A toy loader's boom is split lengthwise; you have the right half. Datum: the foot pivot, boom raised, x forward, y up, z to the right from the seam.

A fixed 4 mm pin passes (0, 0), and another, fixed in the stick, passes (56, 39.5); the boom turns on both. The tower's bosses start at z = 10.7 and the stick's fork at 10.75. The tower's roof, its underside at y = 8 from x = −17 to 4.6, stops the raised boom. The stick stops on the boom's head: lowered, on its front edge near (61, 34); raised, on its back edge near (47, 44).

Two water cylinders hang in the boom at (56.5, 24) and (11, 22). Each is 15.1 across at its cap, with 4 mm trunnions from z = 8.1 to 10.3. The first one's cap also carries 4 mm stubs out to z = 10, 35.3 from the trunnions toward the rod pin. The first one's rod pin moves from (10.5, −19.5) to (21.7, −4.7), the second's from (46.6, 56) to (40.7, 50.7). Allow for a push of 75 N from either, half of it on this side. Beside the bosses, within 16 mm of the foot pivot, keep within z = 11.2, where the tower's door posts start; elsewhere keep within z = 14.

The left half has a round 3 mm socket at (11.5, 6.6), and at (35.5, 25.5) and (46.5, 36.5) slots 3 mm wide and 3.4 long that point at it. 60,000 yearly, used wet.

The cylinders need room inside and somewhere to hang, so this half is an ABS shell with a 1.5 mm side wall, 10.5 mm deep from the seam. One opening in its underside and one in its back let the cylinders swing. Both leave 8.3 mm from the seam, against a cap radius of 7.55 mm. The first cap's stubs reach further out, but pass about 1 mm below the shell's edge. A full-depth rib between the two openings ties the shell together where it is cut away most.

The trunnions reach almost to the outer face, so round ears rise to z = 12 and close over their ends. About 1.7 mm of each stub bears in its 4.3 mm bore: 38/(4×1.7) = 5.6 MPa, which is low for ABS. The two pivots run in full-depth bosses 7.4 mm across.

The top edge over the foot meets the tower's roof as the stop, and the head's front and back edges stop the stick. Three posts end in pegs with crush ribs for the left half. Moulding draws everything along z, with the parting stepped up round the cylinder openings, so no slide is needed.

The model, in CadQuery:

```python
"""Right boom half."""

from math import atan2, cos, radians, sin, tan
import cadquery as cq

WALL = 1.5
DRAFT, RIB_DRAFT, SHUT_OFF = 1.0, 0.7, 3
RIB_COVE = 0.5  # inside radius at the roots of ribs and posts
TIGHT, PLAY = 0.1, 0.3  # on the diameter: a knurl's ribs over their hole and its core under it; running
CREST = 0.15  # width of a knurl's rib, as a share of its hole
LEAD = 0.3  # lead-in chamfer
GATE_FLAT = 0.4  # keeps a gate mark off a running face
PEG, PEG_LENGTH, POST = 3, 3.2, 3.7
PIN = 4
BORE = PIN + PLAY
BAY_HALF = 8.3
STUB_Y = 10.3
BOOM_AT = (25, 81)
STICK_AT = (81, 120.5)
BOOM_HALF, BOOM_BEVEL, EAR_D, EAR_HALF = 10.5, 1, 9.4, 12
BOOM_HEAD = (STICK_AT[0] - BOOM_AT[0], STICK_AT[1] - BOOM_AT[1])
LIFT_EAR, STICK_EAR = (56.5, 24), (11, 22)
BOOM_OUTLINE = [(-7.5, 7.2, 7), (-7.5, -7.5, 7), (1, -7.5, 6), (11, -3.7), (28, 4.4, 25), (50, 22), (60.5, 31, 4), (63, 42, 5), (57, 46.2, 5), (41, 43.2, 12), (16, 16.8), (4.4, 7.9)]
BOOM_EARS = [[(48, 21.5), (54.5, 19.9), (60.3, 26.5), (59, 31)], [(6.6, 20.6), (8.5, 10), (22, 22), (13, 26.1)]]
BOOM_UNDERSIDE = [(23, -4), (19.5, 3.5), (28.6, 12.6), (52, 30.8), (56.5, 32.4), (66, 30), (66, 10)]
BOOM_CHANNEL = [(4, 13.7), (13.8, 11.4), (37.9, 34.7), (41.4, 46), (4, 32)]
BOOM_RIB = [(8, 7.7), (13.5, 11.8), (37.5, 35), (40.3, 41.8), (41.6, 41.2), (38.7, 34.1), (14.5, 10.6), (8.9, 6.5)]
BOOM_POSTS = [(11.5, 6.6), (35.5, 25.5), (46.5, 36.5)]
BOOM_PANEL = [(12.5, 0.5, 1), (27.5, 7.5, 10), (43, 19.8, 1), (38.5, 30.5, 1), (30, 27.2, 1), (10.5, 8.5, 1)]
BOOM_RIVETS = [(13.6, 3), (12.6, 8), (40.3, 20.6), (37.3, 27.8)]


def outline(corners, z):
    """A closed wire at that height through a list of corners (x, y, radius if rounded)."""
    points = [cq.Vector(c[0], c[1], z) for c in corners]
    face = cq.Face.makeFromWires(cq.Wire.makePolygon(points, close=True))
    for c, point in zip(corners, points):
        if len(c) == 3:
            corner = min(face.Vertices(), key=lambda v: (v.Center() - point).Length)
            face = face.fillet2D(c[2], [corner])
    return face.outerWire()


def inset(corners, d):
    """The corners of an anticlockwise outline, moved in by d; its rounded corners are convex."""
    moved = []
    for before, c, after in zip(corners[-1:] + corners[:-1], corners, corners[1:] + corners[:1]):
        a = atan2(c[1] - before[1], c[0] - before[0])
        b = atan2(after[1] - c[1], after[0] - c[0])
        k = d / (1 + cos(b - a))
        moved.append((c[0] - k * (sin(a) + sin(b)), c[1] + k * (cos(a) + cos(b)), *[r - d for r in c[2:]]))
    return moved


def stack(corners, sections):
    """A body through the outline's sections (inset, height), with straight sides between them."""
    return cq.Workplane(obj=cq.Solid.makeLoft([outline(inset(corners, d), z) for d, z in sections], True))


def pad(corners, z0, z1, draft=DRAFT):
    """A body from z0 to z1 whose sides lean in by the draft as it goes."""
    return stack(corners, [(0, z0), (abs(z1 - z0) * tan(radians(draft)), z1)])


def cones(places, d, z0, z1, draft=DRAFT):
    """Round bodies of that diameter at z0, leaning in by the draft on the way to z1."""
    height = abs(z1 - z0)
    end = d / 2 - height * tan(radians(draft))
    return cq.Workplane().newObject(
        [cq.Solid.makeCone(d / 2, end, height, cq.Vector(x, y, z0), cq.Vector(0, 0, z1 - z0)) for x, y in places]
    )


def level(z):
    return cq.Workplane("XY", origin=(0, 0, z))


def knurl(hole, low, high):
    """Four crush ribs for that hole, on a core that slips in it; along z, with a lead-in at the top."""
    r = (hole + TIGHT) / 2
    envelope = level(low).circle(r).extrude(high - low).faces(">Z").edges().chamfer(LEAD + TIGHT)
    return (
        level(low)
        .circle((hole - TIGHT) / 2)
        .extrude(high - low)
        .union(level(low).polygon(4, 2 * r + CREST * hole).extrude(high - low))
        .intersect(envelope)
    )


# Origin on the boom's foot. The lift cylinder lies in its open underside, the stick cylinder in the channel on its back.
roof, ears = BOOM_HALF - WALL, [LIFT_EAR, STICK_EAR]

# the bevel is as wide along the drafted side as along the top
lean = tan(radians(DRAFT))
rim = BOOM_HALF - BOOM_BEVEL * cos(radians(DRAFT))
half = stack(BOOM_OUTLINE, [(0, 0), (rim * lean, rim), (BOOM_HALF * lean + BOOM_BEVEL, BOOM_HALF)])
for ear in BOOM_EARS:
    half = half.union(pad(ear, 0, BOOM_HALF))
half = half.union(cones(ears, EAR_D, 0, BOOM_HALF))

# every edge of the room is round but those of its mouth
room = pad(inset(BOOM_OUTLINE, WALL), 0, roof).edges("not <Z").fillet(RIB_COVE)
half = half.cut(room)
half = half.union(level(BAY_HALF).pushPoints(ears).circle(3.5).extrude(1))
half = half.cut(pad(BOOM_UNDERSIDE[::-1], 0, BAY_HALF, SHUT_OFF))
half = half.cut(pad(BOOM_CHANNEL, 0, BAY_HALF, SHUT_OFF))

# rib and pin bosses, with the rib's long root rounded
half = half.union(pad(BOOM_RIB[::-1], roof + 0.2, 0, RIB_DRAFT))
half = half.union(cones([(0, 0), BOOM_HEAD], 7.4, roof + 0.2, 0, RIB_DRAFT))
(xa, ya), (xb, yb) = BOOM_RIB[5:7]
half = half.edges(cq.selectors.NearestToPointSelector(((xa + xb) / 2, (ya + yb) / 2, roof))).fillet(RIB_COVE)

# posts from the half shell's wall to its seam, with knurled press pegs
half = half.union(cones(BOOM_POSTS, POST, 0, roof + 0.2, -DRAFT))
peg = knurl(PEG, -0.3, PEG_LENGTH).val()
x0, y0 = BOOM_POSTS[0]
for x, y in BOOM_POSTS:
    way = atan2(y - y0, x - x0)
    spot = cq.Plane((x, y, 0), (cos(way), sin(way), 0), (0, 0, -1))
    half = half.union(cq.Workplane(obj=peg.moved(spot.location)))

# the head's boss stands against the wall's own radius
free = [cq.Vector(x, y, roof) for x, y in [(0, 0), *BOOM_POSTS[1:]]]
half = (
    half.edges("%CIRCLE")
    .filter(lambda edge: any((edge.Center() - centre).Length < 0.01 for centre in free))
    .fillet(RIB_COVE)
)

# ears
half = half.union(
    level(BOOM_HALF)
    .pushPoints(ears)
    .circle(EAR_D / 2 - 0.3)
    .extrude(EAR_HALF - BOOM_HALF)
    .faces(">Z")
    .edges()
    .chamfer(0.4)
)
for x, y in ears:
    slot = cq.Workplane(cq.Plane((x, y, EAR_HALF), (1, 1, 0), (0, 0, 1)))
    half = half.cut(slot.rect(10 * cos(radians(6)), 10 * sin(radians(6))).extrude(-0.3))

# running bores, drafted open towards the seam
half = half.cut(cones(ears, BORE, STUB_Y + GATE_FLAT, BAY_HALF - 1, -RIB_DRAFT))
half = half.cut(cones([(0, 0), BOOM_HEAD], BORE, BOOM_HALF, 0, -RIB_DRAFT))

# panel and its rivets
panel = cq.Solid.extrudeLinear(outline(BOOM_PANEL, BOOM_HALF - 0.3), [], cq.Vector(0, 0, 0.3))
half = half.cut(cq.Workplane(obj=panel))
half = half.union(level(BOOM_HALF - 0.3).pushPoints(BOOM_RIVETS).circle(0.7).extrude(0.4))

result = half
```
